Background: a prosthetic arm hangs on a cuff round the upper arm. A padded half-shell covers the front of the arm, and this strap closes the back when a lace is tightened.

Requirements, with x up the arm from the elbow's axis and angles from the middle of the back:
- The half-shell's padding runs from x = 42 to 119 mm, and its edges lie at -90° and +90°. The strap joins the edge at -90°.
- A tongue from the other edge reaches to -50°, with its outer face at a radius of 44 mm. The strap slides over it.
- A stiff plate that the lace pulls on lies outside the strap, from x = 68 to 98 mm and 48° to each side, at a radius of 46 mm.
- It fits arms from 264 to 330 mm round without baring skin.
- Worn daily against sweat; 60 a year.

The lace needs something soft under its plate that still slides over the tongue, so the strap is padded fabric, 2 mm thick, which just fills the gap between the radii of 44 and 46 mm. It is cut flat with sealed edges, so it needs no hem that would catch on the tongue.

It spans 140°, from the padding's edge at -90° to +50°. At a mean radius of 45 mm that is 110 mm of length. The end at +50° carries the whole plate, which stops at 48°. The overlap with the tongue is 100°, or 78 mm. A 330 mm arm uses 66 mm of it, so 12 mm still covers the skin. The width of 63 mm, from x = 58 to 121, reaches 10 mm past the plate on the elbow's side and 23 mm on the other, so the plate's edges never touch the arm.

The model, in build123d:

```python
"""Cuff strap."""

from build123d import *

CUFF_R = 50
CUFF_WALL = 4
STRAP_X, STRAP_T, STRAP_ARC = (58, 121), 2, 140  # strap and tongue overlap, and open for arms of up to 330 round


def outline(points, radius=0, grow=0):
    with BuildSketch(mode=Mode.PRIVATE) as shape:
        with BuildLine():
            Polyline(*points, close=True)
        make_face()
        if shape.faces()[0].normal_at().Z < 0:
            add(-shape.faces()[0], mode=Mode.REPLACE)
        if radius:
            fillet(shape.vertices(), radius)
        if grow:
            offset(amount=grow)
    return shape.sketch_local


WRIST = Location(Plane.YZ)


def sector(radii, start, end, half_angle):
    """Part of a ring about Z, centred on +X."""
    face = Plane.XZ * outline([(radii[0], start), (radii[1], start), (radii[1], end), (radii[0], end)]).faces()[0]
    return Solid.revolve(face, 2 * half_angle, Axis.Z).rotate(Axis.Z, -half_angle)


PAD_R = CUFF_R - CUFF_WALL


def band(x0, x1, r0, r1, arc, middle):
    """Part of a ring about X, centred at an angle from +Y."""
    return Rot(middle, 0, 0) * WRIST * sector((r0, r1), x0, x1, arc / 2)


layer = 1

with BuildPart() as strap:
    add(band(*STRAP_X, PAD_R - layer * STRAP_T, PAD_R - (layer - 1) * STRAP_T, STRAP_ARC, (-1) ** layer * (90 - STRAP_ARC / 2)))

result = strap.part
```
